Each flank of a floor scrubber has an opening ahead of the drive wheel that needs a removable cover, 400 a year. Datum: the floor below the wheel's axle; forward and up, mm. The opening runs from 121 forward to the bulkhead at 417, and up to 326. The cover lies on flat steel with tapped M5 holes at (392, 200), (392, 305) and (142, 200). Below it a brush deck rises to 150; keep 25 free for fingers. The tyre has a radius of 100 about (0, 100). An ultrasonic sensor sits at (182, 275): it snaps into a 19 mm hole, and its catch lies 4.25 behind its flange. On the right flank a brush motor behind (312, 256) needs cooling air. Trolleys and shoes knock the cover, and passengers see it.

The flank is flat here, so the cover can be flat too. I laser-cut it from black ABS sheet grained on both faces, which needs no mould, comes finished and lets one cut fit either flank. The sensor's catch sets the thickness at 4 mm.

The lower edge lies at 176, 26 above the raised deck. The top is at 340 and laps the opening by 14, and the foot of the rear edge does the same. From there that edge leans back as it rises, and its nearest corner stays about 30 mm from the tyre. Corners are rounded to 10 mm, so that they don't catch clothing.

In front of the motor I cut 33 upright slots of 6 × 22 mm, in three rows that cover 106 × 76 mm. An open window of 84 × 70 mm would let a hand through to the hot motor, about 50 mm behind; a 6 mm slot lets in no more than a fingertip. The slots leave about 41 cm² for air, against that window's 57. The bars between them are 4 mm wide and kept short for the knocks: at 40 MPa each takes about 78 N at its middle, and a shoe or a trolley meets several at once. That counts the bars' ends as free to turn, because the strips between the rows are only 5 mm wide and give. The three screw holes are 5.5 mm for M5, and the sensor's is 19.

The part in CadQuery (millimetres):

```python
"""Side panel. x points backward, from 7 ahead of the wheel's axle; y points up from the floor."""

import cadquery as cq

COVER_WALL = 4
BULKHEAD_Y = -410
BUMPER_CUT_Z = 176
SONAR_D = 19
PANEL_TOP = 340
PANEL_REAR = -35
PANEL_FOOT = -100
PANEL_SCREWS, PANEL_SONAR = [(-385, 200), (-385, 305), (-135, 200)], (-175, 275)
BULKHEAD_Z = BUMPER_CUT_Z


panel = (
    cq.Workplane("XY")
    .polyline([(BULKHEAD_Y + 2, BULKHEAD_Z), (PANEL_FOOT, BULKHEAD_Z), (PANEL_REAR, PANEL_TOP), (BULKHEAD_Y + 2, PANEL_TOP)])
    .close()
    .extrude(COVER_WALL)
    .edges("|Z")
    .fillet(10)
)

panel = (
    panel.faces(">Z")
    .workplane(origin=(-305, 256, 0))
    .rarray(10, 27, 11, 3)
    .slot2D(22, 6, 90)  # air for the brush motor, too narrow for a hand
    .cutBlind(-COVER_WALL)
)

panel = panel.faces(">Z").workplane(origin=(0, 0, 0)).pushPoints([PANEL_SONAR]).hole(SONAR_D)
panel = panel.faces(">Z").workplane(origin=(0, 0, 0)).pushPoints(PANEL_SCREWS).hole(2 * 2.75)

result = panel
```
